- General link of a pin-together lift kit. In one lift it serves as front guide, cross tie, stop and sliding shoe.
- Datum: the middle of the piece. Pins enter from either face at 0, 10 and 20 mm to each side along its length.
- The pins are crosses, 7.28 over stiff arms, 7.39 over springs. Their 7.7 collar seats 1.8 deep, and their 7.7 beads must spring out 8.15 below the entry face.
- Neighbours stand on a 10 mm grid on all sides, so the room is 50 x 10 x 10.
- As a stop it is struck on its end with up to 15 N. As a shoe it slides along a flat plastic face under 5.5 N.
- Needed: 120,000 a year, for dry classrooms and many rebuilds.

Several jobs share one shape, so the beam is symmetrical: either face, either end. It is ABS, injection moulded, 49.8 long and 9.8 square, which leaves 0.2 to the next piece on the grid.

The five holes have straight 7.3 bores for the pins' springs. A mouth at each face takes a collar, and a cone at each end of the bore seats the beads. At mid-thickness 1.25 mm of wall remains beside a bore. The mouths thin that to about 0.85, and the bevel at the rim to less, so they are hardly wider than the collar.

Round ends follow the last holes and keep the wall there even. When the beam works as a stop, the blow goes straight into the end ring. The long sides stay plain for sliding.

Between the rings, eight small pockets in each face go down to a 1.2 web and remove the lumps that would sink. The mould parts at that web, pulls straight and is gated into it. At this volume a tool without slides helps to keep the price down.

The model, in build123d:

```python
"""Beam 5."""

from functools import cache
from build123d import *

PITCH = 10
PLAY = 0.2  # between neighbouring pieces
SECTION = PITCH - PLAY  # width and thickness of every beam
DRAFT, KIT_DRAFT = 0.75, 1.5  # housings; beams, frames and plates
BORE = 7.3  # straight, where the pins grip
MOUTH = 7.85  # leaves the thinnest wall that fills
MOUTH_RIM, MOUTH_FLOOR = 8.4, 7.75
MOUTH_DEPTH = 1.8
LEAD_IN = 0.3
KIT_WALL = 1
RING_D = 10.1  # neighbouring rings run into each other
WEB = 1.2  # between the pockets of the two faces
POCKET_TIP = 1.1  # taken off each sharp corner of a pocket so that its core has no knife edge
CATCH_W, CATCH_L = 0.1, 0.15  # the cone at each end of a bore, on which a bead seats
X = Vector(1, 0, 0)
Z = Vector(0, 0, 1)


def level(z):
    return Plane.XY.offset(z)


def row(count):
    return [(i - (count - 1) / 2) * PITCH for i in range(count)]


def turned(*profile):
    """A solid of revolution about Z through points (radius, z), closed along the axis."""
    with BuildPart() as body:
        with BuildSketch(Plane.XZ):
            with BuildLine():
                Polyline((0, profile[0][1]), *profile, (0, profile[-1][1]), close=True)
            make_face()
        revolve(axis=Axis.Z)
    return body.part


def drafted(outline, height, angle=DRAFT):
    """An outline extruded along Z, narrowing by its draft as it goes."""
    with BuildPart() as body:
        extrude(outline, amount=abs(height), dir=Z * height)
        if angle:
            draft(body.faces().sort_by(Axis.Z)[1:-1], Plane(outline.face().center(), X, Z * height), angle)
    return body.part


def mouth(face, way):
    """Profile of a hole from its face inward: a bevelled rim, the mouth, and the lead-in to the bore."""
    profile = [(MOUTH_RIM / 2, 0), (MOUTH / 2, LEAD_IN), (MOUTH_FLOOR / 2, MOUTH_DEPTH), (BORE / 2 + CATCH_W, MOUTH_DEPTH), (BORE / 2, MOUTH_DEPTH + CATCH_L)]
    return [(r, face + way * z) for r, z in profile]


@cache
def kit_hole():
    return turned(*mouth(-SECTION / 2, 1), *mouth(SECTION / 2, -1)[::-1])


def perforated(outline, inner, holes):
    """Rings between thin walls, pocketed from both faces down to a middle web."""
    with BuildSketch(level(SECTION / 2)) as pockets:
        add(inner)
        with Locations(*holes):
            Circle(RING_D / 2, mode=Mode.SUBTRACT)
    cores = [drafted(f.chamfer_2d(POCKET_TIP, POCKET_TIP, cusps(f)), (WEB - SECTION) / 2, KIT_DRAFT) for f in pockets.sketch.faces() if f.area > 2]
    with BuildPart() as body:
        add([drafted(outline, way * SECTION / 2, KIT_DRAFT) for way in (-1, 1)])
        add(cores + [core.mirror(Plane.XY) for core in cores] + [Pos(hole) * kit_hole() for hole in holes], clean=False, mode=Mode.SUBTRACT)
    return body.part


def cusps(face):
    """The corners of a pocket where a ring runs into a wall or another ring."""
    ends = [(e @ t, e % t * (1 - 2 * t)) for e in face.edges() for t in (0, 1)]
    return [v for v in face.vertices() if Vector.get_angle(*(way for end, way in ends if (end - Vector(v)).length < 1e-4)) < 60]


count = 5

with BuildSketch() as outline:
    SlotCenterToCenter((count - 1) * PITCH, SECTION)
with BuildSketch() as inner:
    Rectangle((count - 1) * PITCH, SECTION - 2 * KIT_WALL)

result = perforated(outline.sketch, inner.sketch, [(x, 0) for x in row(count)])
```
